Half the weight of a 13 kg control console rests on this part, which reaches forward from a block on a lifter's hanger; 600 are needed a year, and one shape should serve left and right. Positions are outward from the handle arm's centreline, then forward of the beam's axis, in mm: the block's top spans -35 to 35 and 12 to 63, with M6 bolts at (0, 25), (28, 30) and (21, 52); the console's M6 screws come at (33, 152) and (33, 326), and a tube clip's M5 screw at (-45, 182). Screw heads 10.5 mm wide hang under the console at (40, 200) and (40, 280) on the left and at (19, 197) and (19, 255) on the right, a 10 mm tube rises at (47, 21), and a stop block reaches up close beneath from -17 to 17 and 300 to 336.

The console can stand a plate's thickness above the block, so a flat plate is enough. It is laser-cut from 6.35 mm S355, which also gives the M6 threads six turns.

Taking the console's weight about 200 mm ahead of the block, the 74 mm wide root sees 64 N × 200 mm / 497 mm³ = 26 N/mm².

The outline follows the neighbours. A notch at the front inner corner keeps 4 mm from the stop block. The rear outer corner is cut away for the rising tube. A 20 mm wide ear reaches inward to the clip's screw.

Four 12 mm holes let the console's screw heads sink in, so it lies flat. Each rail has the holes for both sides and is simply turned over.

The model, in build123d:

```python
"""Rail. It reaches out from the rear block, so that the console takes no part in the handle's bending. Left and right are the same piece, turned over."""

from build123d import *

PLATE_6 = 6.35
PLATE_13 = 12.7
CLEAR = {3: 3.2, 4: 4.5, 5: 5.5, 6: 6.6, 8: 9, 12: 13}
RIGHT = (1, 0, 0)
BACK = (0, 1, 0)
UP = (0, 0, 1)
SIDES = (-1, 1)
STAY_X = 139
RAIL_IN = 122
RAIL_OUT = 196
REAR_BLOCK_W = 70
MID_BLOCK_W = 34
MID_BLOCK = (-336, -300)
REAR_SCREW = -25
RAIL_ENDS, RAIL_SCREWS = (-340, -16), ((167, -30), (160, -52))
RAIL_NOTCH = (STAY_X + MID_BLOCK_W / 2 + 4, MID_BLOCK[1] + 4)  # clear of the middle block
RAIL_PASSAGE = (STAY_X + REAR_BLOCK_W / 2 + 2, -38)  # a tube rises through this corner
RAIL_EAR_AT, RAIL_EAR_W = (94, -182), 20  # for the rail clip, under the tray
TRAY_SCREWS = ((172, -326), (172, -152))
TANK_Y = -240
TANK_ENDS = (-173, 27)
TANK_SCREW = 40
MANIFOLD_X = 142
MANIFOLD_Y = -263
MANIFOLD_SCREWS = ((16, 8), (16, 66))


def at(point, way=UP, across=None):
    """A place whose z axis points along way, and whose x axis along across."""
    return Location(Plane(origin=point, z_dir=way, x_dir=across or (BACK if way[0] else RIGHT)))


TANK_SCREWS = [(x, TANK_Y + s * TANK_SCREW) for x in (TANK_ENDS[0] - PLATE_13 / 2, TANK_ENDS[1] + PLATE_13 / 2) for s in SIDES]


def boss(d, start, way, length, mode=Mode.ADD):
    with Locations(at(start, way)):
        Cylinder(d / 2, length, align=(Align.CENTER, Align.CENTER, Align.MIN), mode=mode)


def drill(d, start, way, depth):
    boss(d, start, way, depth, Mode.SUBTRACT)


bolts = [*RAIL_SCREWS, (STAY_X, REAR_SCREW)]
heads = [(-x, y) for x, y in TANK_SCREWS[:2]] + [(MANIFOLD_X + x, MANIFOLD_Y + y) for x, y in MANIFOLD_SCREWS]
holes = [(6, *h) for h in TRAY_SCREWS] + [(CLEAR[6], *h) for h in bolts] + [(12, *h) for h in heads] + [(5, *RAIL_EAR_AT)]
(front, back), (notch_x, notch_y), (passage_x, passage_y) = RAIL_ENDS, RAIL_NOTCH, RAIL_PASSAGE
tip, (ear_front, ear_back) = RAIL_EAR_AT[0] - RAIL_EAR_W / 2, (RAIL_EAR_AT[1] + s * RAIL_EAR_W / 2 for s in SIDES)
with BuildPart() as p:
    with BuildSketch() as outline:
        with Locations((-STAY_X, 0)):
            Polygon((RAIL_IN, back), (RAIL_IN, ear_back), (tip, ear_back), (tip, ear_front), (RAIL_IN, ear_front), (RAIL_IN, notch_y), RAIL_NOTCH,
                    (notch_x, front), (RAIL_OUT, front), (RAIL_OUT, passage_y), RAIL_PASSAGE, (passage_x, back), align=None)
        fillet(outline.vertices(), 4)
    extrude(amount=PLATE_6 / 2, both=True)
    for d, x, y in holes:
        drill(d, (x - STAY_X, y, -PLATE_6), UP, 2 * PLATE_6)

result = p.part
```
